- Closes the rear of a servo motor over its encoder, and carries the signal receptacle. 10,000 needed a year.
- Datum: the rear face of the motor's bracket, z = 0, on the shaft's axis; y is up.
- The bracket offers a spigot 99.9 across and 6 long, with an O-ring in it, and four M4 threads on a 60 mm radius, on the diagonals.
- Encoder and wiring fill a space 92 across, back to z = 44.
- Receptacle: points up, centred at z = 34. Flange 30 square, M3 screws on a 23 mm square, body 15 across and 8 deep below the flange.
- The motor's length limit leaves 73 mm behind the bracket.
- IP67. The cover must come off for encoder service.

A deep cup with a flat pad and screw ears, 10,000 times a year, suits a die casting in A380. Everything drafts toward the open end, so one plain core forms the inside.

Walls and roof are about 3 mm. The roof's inner face is at z = 47, which leaves 3 mm behind the wiring, and the cover ends at 50. The casting's draft can't seal on an O-ring, so the mouth is turned to 100 mm, with a 1 mm lead chamfer that keeps the ring from being cut. Four ears on a 5 mm rim take the M4 screws.

The receptacle needs a flat: a pad milled at y = 55, with a 16 mm port. M3 threads with their drill points reach down to about y = 46.7, while the cavity's wall there is near 47.7. They would break through and leak, so two rails inside the cup thicken the wall under them and keep the holes blind.

CAD program (build123d, mm):

```python
"""Encoder cover.

z runs rearward from the motor's mounting face, so the bracket's rear face, the brief's z = 0, is at z = 152 here; y is up.
"""

import functools
import math
from build123d import *

BRACKET_Z1 = 152
COVER_Z1 = 202
SPIGOT_L = 6
STOCK = 0.5
DRAFT, CORE_DRAFT = 1.2, 3
CLEAR = {3: 3.4, 4: 4.5, 5: 5.5, 6: 6.6}
PITCH = {3: 0.5, 4: 0.7, 5: 0.8, 6: 1}
TAP_L = {3: 6.6, 4: 9.5, 5: 9.5, 6: 15}  # depth of blind threads
FLOOR_Z = 146
COVER_D, COVER_BORE, COVER_RIM_D, COVER_RIM_T = 106, 100, 110, 5
COVER_WALL = 3
COVER_SCREW_R = 60
PAD_W, PAD_Y1 = 33, 55
SIGNAL_Z = 186
SIGNAL_HOLES = 23
SIGNAL_PORT_D = 16


def lean(length, angle):
    return length * math.tan(math.radians(angle))


def broken(*corners):
    """A turned contour of (r, z) points; a third number chamfers that corner."""
    points = []
    for k, (r, z, *edge) in enumerate(corners):
        if edge:
            ways = [(Vector(corners[n % len(corners)][:2]) - Vector(r, z)).normalized() for n in (k - 1, k + 1)]
            points += [(r + way.X * edge[0], z + way.Y * edge[0]) for way in ways]
        else:
            points.append((r, z))
    return points


def profile(*corners, plane=Plane.XZ):
    """A closed sketch; a third number rounds that corner."""
    with BuildSketch(plane) as sketch:
        with BuildLine():
            Polyline(*[c[:2] for c in corners], close=True)
        make_face()
        for x, y, radius in (c for c in corners if len(c) == 3):
            fillet(sketch.vertices().sort_by_distance((x, y))[0], radius)
    return sketch.sketch


def band(r0, r1, z0, z1):
    """Half section of a plain ring."""
    return profile((r0, z0), (r1, z0), (r1, z1), (r0, z1))


def level(y, x=0, z=0):
    """A plane that looks up, at height y."""
    return Plane((x, y, z), x_dir=(1, 0, 0), z_dir=(0, 1, 0))


def drill_l(d):
    """Depth of the tap drill's full diameter."""
    return TAP_L[d] + 2 * PITCH[d]


def drilled(d, depth):
    """A blind hole under z = 0, with the drill's point."""
    with BuildPart() as hole:
        revolve(profile((0, 0), (d / 2, 0), (d / 2, -depth), (0, -depth - lean(d / 2, 31))), Axis.Z)
    return hole.part


def tapped(d):
    with BuildPart() as hole:
        add(drilled(d - PITCH[d], drill_l(d)))
        revolve(band(0, d / 2, -TAP_L[d], 0), Axis.Z)
    return hole.part


def peg(d, z0, z1, draft=CORE_DRAFT, edge=1):
    """A drafted boss or core pin, d across at z0, with a rounded end at z1."""
    tip = d / 2 - lean(abs(z1 - z0), draft)
    with BuildPart() as part:
        revolve(profile((0, z0), (d / 2, z0), (tip, z1, edge), (0, z1)), Axis.Z)
    return part.part


COVER_SEAT = broken((COVER_SCREW_R + 8, BRACKET_Z1), (COVER_BORE / 2, BRACKET_Z1, 1), (COVER_BORE / 2, BRACKET_Z1 + SPIGOT_L + 1), (COVER_BORE / 2 - 1.5, BRACKET_Z1 + SPIGOT_L + 2.5))


@functools.cache
def cover_casting():
    mouth, roof = BRACKET_Z1 - STOCK, COVER_Z1 - COVER_WALL
    with BuildPart() as part:
        with BuildSketch(Plane.XY.offset(mouth)) as cup:
            Circle(COVER_D / 2)
            Rectangle(PAD_W + 2, PAD_Y1 + 1.4, align=(Align.CENTER, Align.MIN))
            fillet(cup.vertices().filter_by_position(Axis.Y, 10, COVER_D), 2.5)
        extrude(amount=COVER_Z1 - mouth, taper=DRAFT)
        fillet(part.edges().group_by(Axis.Z)[-1], 1)
        with BuildSketch(Plane.XY.offset(mouth)) as rim:
            Circle(COVER_RIM_D / 2)
            with PolarLocations(COVER_SCREW_R - 5, 4, 45):
                SlotCenterToCenter(10, 12)
        extrude(amount=COVER_RIM_T + STOCK, taper=2.5)
        add(peg(COVER_BORE - 0.6, mouth, roof, 1, 1), mode=Mode.SUBTRACT)
        # Two rails take the receptacle's screws
        with Locations((-SIGNAL_HOLES / 2, 48.3), (SIGNAL_HOLES / 2, 48.3)):
            add(peg(6.2, roof + 1, SIGNAL_Z - 15.5, 0.8))
    return part.part


with BuildPart() as part:
    add(cover_casting())
    revolve(profile(*COVER_SEAT, (0, COVER_SEAT[-1][1]), (0, FLOOR_Z), (COVER_SEAT[0][0], FLOOR_Z)), Axis.Z, mode=Mode.SUBTRACT)
    with Locations((0, 0, BRACKET_Z1)), PolarLocations(COVER_SCREW_R, 4, 45):
        Hole(CLEAR[4] / 2)
    with Locations(level(PAD_Y1, 0, SIGNAL_Z)):
        Box(PAD_W + 4, 80, 3, align=(Align.CENTER, Align.CENTER, Align.MIN), mode=Mode.SUBTRACT)
        Hole(SIGNAL_PORT_D / 2, 15)
        with GridLocations(SIGNAL_HOLES, SIGNAL_HOLES, 2, 2):
            add(tapped(3), mode=Mode.SUBTRACT)

result = part.part
```
